Design the link between the hollow motor rotor and the ball screw of an electric cylinder. It also carries the main bearings.

The datum is the rear face of a small bearing on the screw; its inner ring measures 15 to 20.6 mm. Distances run rearward. A fixed sleeve ends at the datum. The rotor is a steel tube, 57 mm outside and 53 mm inside, ending at 11 mm. A fixed ring of 56 mm bore lies from 11.6 to 13.6 mm. Two angular contact bearings, bore 30 mm, inner rings up to 40 mm, fill 13.6 to 45.6 mm. A washer and lock nut press on them from behind and clamp the whole stack.

The screw's journal is 14.98 mm, with a 5 mm wide key from 6 to 22 mm whose top is 9.5 mm from the axis. The screw slides in from the front after rotor and main bearings are in place.

Pushing, 7,800 N passes from the small bearing to the main pair. Torque peaks at 14 N m, speed at 3,350 rpm. 600 a year.

Thrust, torque and bearing alignment all pass through this piece, so it is turned from quenched and tempered 42CrMo4, with seats and bore ground.

The front face is a boss 19 mm across and 1 mm high. It touches only the small bearing's inner ring and holds the wide part 1 mm off the fixed sleeve. The keyway's top lies 9.8 mm from the axis, so a 20 mm boss would keep a sliver 0.2 mm thick there, which the broach could bend or tear off beside the small bearing. At 19 mm the keyway opens through the boss's side, with 0.3 mm to spare for tolerances. Between bevel and keyway the face has about 75 mm², so 7,800 N gives 104 MPa.

The rotor presses onto a 53.04 mm seat, 10 mm long, against a 55 mm lip that clears the fixed ring by 0.5 mm. Two 4 mm dowels back up the press fit. Alone they would carry 14 / 0.053 = 264 N each, 21 MPa in shear.

A 38 mm shoulder meets the main bearings' inner rings and keeps the lip 1.3 mm off the bearing's seal. The 30.01 mm seat ends 1 mm short of the pair, so the washer clamps the bearings and not the hub. The keyway is broached right through, which lets the screw's key enter from the front.

The model, in build123d:

```python
"""Hub."""

from build123d import *

HUB_TIGHT = 0.04
DOWEL_TIGHT = 0.02
MAIN_TIGHT = 0.01
CARRIER_END_X = 31
STROKE = 152.4
OVERTRAVEL = 2.5
BUMPER_T = 4
BELL_L = 55
BELL_X = CARRIER_END_X + BUMPER_T + OVERTRAVEL + STROKE
BELL_END = BELL_X + BELL_L
CAP_L = 8
CAP_X = BELL_END + OVERTRAVEL + BUMPER_T
HUB_X = CAP_X + CAP_L
JOURNAL_D = 15
KEY_W = 5
KEYWAY_TOP = 9.8
MAIN = MAIN_BORE, MAIN_D, MAIN_W, *_ = 30, 62, 16, 9.92, 12  # 7206
MAIN_X = 273
CLAMP_X = MAIN_X + 2 * MAIN_W
HUB_D, HUB_SEAT_L, HUB_BOSS, HUB_LIP, HUB_SHOULDER = 53, 10, 19, 55, 38  # the keyway opens through the boss's side
DOWEL_D, DOWEL_L, DOWEL_X = 4, 8, HUB_X + 1 + HUB_SEAT_L / 2
LOW, OUTWARD = (Align.CENTER, Align.CENTER, Align.MIN), (Align.MIN, Align.CENTER, Align.MIN)
CUT = Mode.SUBTRACT


def rounds(z, *steps, mode=Mode.ADD):
    """Cylinders on the z axis, one after the other from z; each step is (diameter, z of its end)."""
    for d, end in steps:
        with Locations((0, 0, min(z, end))):
            Cylinder(d / 2, abs(end - z), align=LOW, mode=mode)
        z = end


def bevel(size, *rims):
    """Chamfers the round edges (diameter, z) on the z axis."""
    circles = edges().filter_by(GeomType.CIRCLE)
    chamfer([e for e in circles for d, z in rims if abs(2 * e.radius - d) + (e.arc_center - Vector(0, 0, z)).length < 0.2], size)


def side(radius, z, angle=90, across=0):
    """The place at a radius and angle, looking outward, with its x along the axis."""
    return Rot(0, 0, angle - 90) * Location(Plane((across, radius, z), x_dir=(0, 0, 1), z_dir=(0, 1, 0)))


main, end = MAIN_X - HUB_X, CLAMP_X - 1 - HUB_X
with BuildPart() as hub:
    rounds(0, (HUB_BOSS, 1), (HUB_D + HUB_TIGHT, 1 + HUB_SEAT_L), (HUB_LIP, main - 1), (HUB_SHOULDER, main), (MAIN_BORE + MAIN_TIGHT, end))
    rounds(0, (JOURNAL_D, end), mode=CUT)
    bevel(0.5, (HUB_D, 1), (HUB_LIP, main - 1), (MAIN_BORE, end), (JOURNAL_D, 0))
    Box(KEYWAY_TOP, KEY_W, end, align=OUTWARD, mode=CUT)
    with Locations(*[side(HUB_D / 2 + HUB_TIGHT, DOWEL_X - HUB_X, a) for a in (0, 180)]):
        Hole((DOWEL_D - DOWEL_TIGHT) / 2, DOWEL_L)

result = hub.part
```
